This cover forms the side pocket in which the gate of a large vacuum valve parks. Datum: x outward from the joint with the valve body, y from the bore axis, z from the rear face; the body is 96 thick.

- Gate: 384 across, z 26.5 to 43.5 with its pads, on an arm about a pivot at x −77, y −245. It parks with its centre at x 110, y −3.
- Body joint: flat, slot mouth y −270 to 256, z 25 to 66.
- Two 8 mm guide pins, 33 proud, at y 273 and −288, z 40.
- M10 threads at y 269 and −283, z 14 and 82.
- A catch hook, 8.8 wide, drops into the front face at y −251, x 17 to 28, 5.8 deep, with a 2 mm barb toward the joint.
- Heater mats: M4 on both faces.
- Full vacuum inside, 120 °C bake.
- Removed by hand for service; 200 a year.

Atmosphere presses on two broad faces, so these get 20 mm of metal. Each is open at the joint, so I treat it as a plate of 518 × 316 mm, simply supported on three sides and free along the mouth: it sees about 0.45 × 0.1 × (518/20)² = 30 MPa, far below the 240 MPa or so at which 6061-T6 yields. The curved side wall spans only the height of the cavity and may be thinner; at its thinnest it is about 7 mm.

I mill it from 6061 plate, bare for vacuum. The cavity follows the gate's path with a 201 mm radius, 9 mm outside the rim. Its edges have a 17 mm round that a ball cutter finishes from the open side.

The seal groove lies in this part, where it comes off for cleaning. Along the straights it is a dovetail, which keeps the cord in while the cover is handled; round the ends it is plain, and there the cutter enters. The screws sit in two edge notches, 40 mm from the joint. The guide holes are 8.2 mm with a countersink. A round recess with an undercut takes the barbed hook.

The part in CadQuery (millimetres):

```python
"""Bonnet. Here x starts at the bore axis: the joint lies at x = -260 and outward is toward -x; y and z are as in the brief."""

from math import atan2, cos, degrees, hypot, radians, sin, tan
import cadquery as cq


def polar(r, angle, centre=(0, 0)):
    return (centre[0] + r * cos(radians(angle)), centre[1] + r * sin(radians(angle)))


BODY_T = 96
JOINT, TOP, BOTTOM, SEAM = -260, 280, -300, 0.8
EDGE_BREAK = 0.3  # cut on the edges that a hand meets; most are drawn sharp
PIVOT = (-183, -245)
PARK = (2 * PIVOT[0], 0)
ARM, ARM_ANGLE = hypot(*PIVOT), degrees(atan2(-PIVOT[1], -PIVOT[0]))
SWING = 74.5
WALL = 24
SLOT_BOTTOM = -270
BONNET_R, BONNET_FLANK, NOTCH_X, NOTCH_W, NOTCH_ENDS = 219, 30, -300, 14, (254, -265)
BONNET_SCREWS = [(y, z) for y in (269, -283) for z in (14, BODY_T - 14)]
GUIDE_PINS = [(y, 40) for y in (273, -288)]  # they carry the unscrewed bonnet, which fits one way only
GUIDE_HOLE = (8.2, 35)
GUIDE_SINK = 9.5
HEATER_HOLES = [(-310, 222), (-310, -240), (-310, 2), (-567, 5)]
CAVITY_R, CAVITY_WALL, CAVITY_ROUND, OVERRUN = 201, 20, 17, 1.1
CORD, FACE_GROOVE, TRACK, TRACK_STRAIGHT = 5.3, (6.8, 4.1), (539, 72, 19), 480  # the bonnet's seal
TRACK_CENTRE = ((TOP - WALL + SLOT_BOTTOM) / 2, BODY_T / 2)
CATCH_Y = -251
KEEPER_X = -23
KEEPER = [(25, 1), (22, 6.5)]
UNDERCUT = (27, 3.5)
HEATER_TAP = (4, 8)
COARSE = {2: 0.4, 3: 0.5, 4: 0.7, 5: 0.8, 6: 1, 8: 1.25, 10: 1.5, 12: 1.75}


def tap_drill(m, depth):
    pitch = COARSE[m]
    return round(m - pitch, 1), depth + min(3 * pitch, 3.5)


def rounded(*corners):
    """A polygon whose corners are (x, y) or (x, y, radius)."""
    points = [c[:2] for c in corners]
    sketch = cq.Sketch().polygon(points + points[:1])
    for x, y, r in (c for c in corners if len(c) == 3):
        sketch = sketch.reset().vertices(cq.selectors.NearestToPointSelector((x, y, 0))).fillet(r)
    return sketch.reset()


def bonnet_outline():
    apex = PARK[0] - BONNET_R / sin(radians(BONNET_FLANK))
    flank = lambda y, r: (apex + abs(y) / tan(radians(BONNET_FLANK)), y, r)
    return rounded((JOINT, TOP), (-296, TOP, 10), (-329, 268, 15), (-338, 260, 10), flank(260, 10), flank(0, BONNET_R),
                   flank(BOTTOM, 20), (JOINT, BOTTOM))


def cavity_body():  # the path of the gate and its parking place
    last = ARM_ANGLE + SWING + OVERRUN
    gate = polar(ARM, last, PIVOT)
    reach = ARM + CAVITY_R
    end = polar(CAVITY_R, 250, gate)
    return (
        cq.Workplane("XY", origin=(0, 0, CAVITY_WALL))
        .moveTo(*polar(reach, 94, PIVOT))
        .threePointArc(polar(reach, (94 + last) / 2, PIVOT), polar(reach, last, PIVOT))
        .threePointArc(polar(CAVITY_R, (last + 250) / 2, gate), end)
        .lineTo(*polar(230, 250 + 90, end))
        .close()
        .extrude(BODY_T - 2 * CAVITY_WALL)
        .faces("|Z")
        .edges()
        .filter(lambda e: e.Center().x < JOINT)
        .fillet(CAVITY_ROUND)
    )


def bonnet_seal_track(grow=0):
    return (
        cq.Workplane("YZ", origin=(JOINT, *TRACK_CENTRE))
        .rect(TRACK[0] + 2 * grow, TRACK[1] + 2 * grow)
        .extrude(-FACE_GROOVE[1])
        .edges("|X")
        .fillet(TRACK[2] + grow)
    )


def dovetail():
    """The section of a groove that keeps a 5.3 cord and squeezes it by 22%; y runs into the metal."""
    half = [(4.4, -1), (4.4, 0), (1.75, 0, 0.4), (4.4, 3.1), (4.4, FACE_GROOVE[1])]
    return rounded(*half, *[(-x, *rest) for x, *rest in half[::-1]])


def track_ends():
    """The bonnet's groove is plain round its two ends, where the cutter enters, and a dovetail along the straights."""
    band = bonnet_seal_track(FACE_GROOVE[0] - CORD / 2).cut(bonnet_seal_track(-CORD / 2))
    middle = cq.Workplane("XY", origin=(JOINT, *TRACK_CENTRE)).box(4 * FACE_GROOVE[1], TRACK_STRAIGHT - 10, BODY_T)
    return (
        band.cut(middle)
        .edges("|X")
        .filter(lambda e: abs(e.Center().y - TRACK_CENTRE[0]) < TRACK_STRAIGHT / 2)
        .fillet(3.1)
    )


def track_straight(side):
    y, z = TRACK_CENTRE
    start = cq.Plane((JOINT, y - TRACK_STRAIGHT / 2, z + side * TRACK[1] / 2), (0, 0, -1), (0, 1, 0))
    return cq.Workplane(start).placeSketch(dovetail()).extrude(TRACK_STRAIGHT)


notches = (
    cq.Workplane("XY")
    .pushPoints([(NOTCH_X - NOTCH_W / 2, end + out) for end, out in zip(NOTCH_ENDS, (25, -25))])
    .slot2D(50, NOTCH_W, 90)
    .extrude(BODY_T)
)
bonnet = (
    cq.Workplane("XY")
    .placeSketch(bonnet_outline())
    .extrude(BODY_T)
    .cut(notches)
    .faces(">X")
    .edges("|Y")
    .chamfer(SEAM)
    .cut(cavity_body())
    .cut(track_ends())
    .cut(track_straight(-1))
    .cut(track_straight(1))
)

joint = cq.Workplane("YZ", origin=(JOINT, 0, 0))
bonnet = (
    bonnet.copyWorkplane(joint)
    .pushPoints(GUIDE_PINS)
    .cskHole(GUIDE_HOLE[0], GUIDE_SINK, 90, GUIDE_HOLE[1])
    .copyWorkplane(joint)
    .pushPoints(BONNET_SCREWS)
    .hole(11, JOINT - NOTCH_X)
)
for y, z in BONNET_SCREWS:
    head = cq.Plane((NOTCH_X, y, z), (0, y, 0), (-1, 0, 0))
    bonnet = bonnet.cut(cq.Workplane(head).circle(17 / 2).extrude(60))


def in_run_out(edge):
    c = edge.Center()
    return c.x < NOTCH_X - NOTCH_W - 1 and any(hypot(c.y - y, c.z - z) < 9 for y, z in BONNET_SCREWS)


bonnet = bonnet.edges().filter(in_run_out).chamfer(EDGE_BREAK)  # run-outs in the flanks

drill_d, drill_depth = tap_drill(*HEATER_TAP)
heater_taps = (
    cq.Workplane("XY")
    .pushPoints(HEATER_HOLES)
    .circle(HEATER_TAP[0] / 2)
    .extrude(HEATER_TAP[1])
    .pushPoints(HEATER_HOLES)
    .circle(drill_d / 2)
    .extrude(drill_depth)
)
bonnet = bonnet.cut(heater_taps.mirror("XY", (0, 0, BODY_T / 2))).cut(heater_taps)

(mouth_d, mouth_depth), (keeper_d, keeper_depth) = KEEPER
undercut = (
    cq.Workplane("XY", origin=(JOINT + KEEPER_X, CATCH_Y, BODY_T - keeper_depth))
    .circle(UNDERCUT[0] / 2)
    .extrude(UNDERCUT[1])
)
bonnet = (
    bonnet.copyWorkplane(cq.Workplane("XY", origin=(JOINT + KEEPER_X, CATCH_Y, BODY_T)))
    .pushPoints([(0, 0)])
    .cboreHole(keeper_d, mouth_d, mouth_depth, keeper_depth)
    .cut(undercut)
)

result = bonnet
```
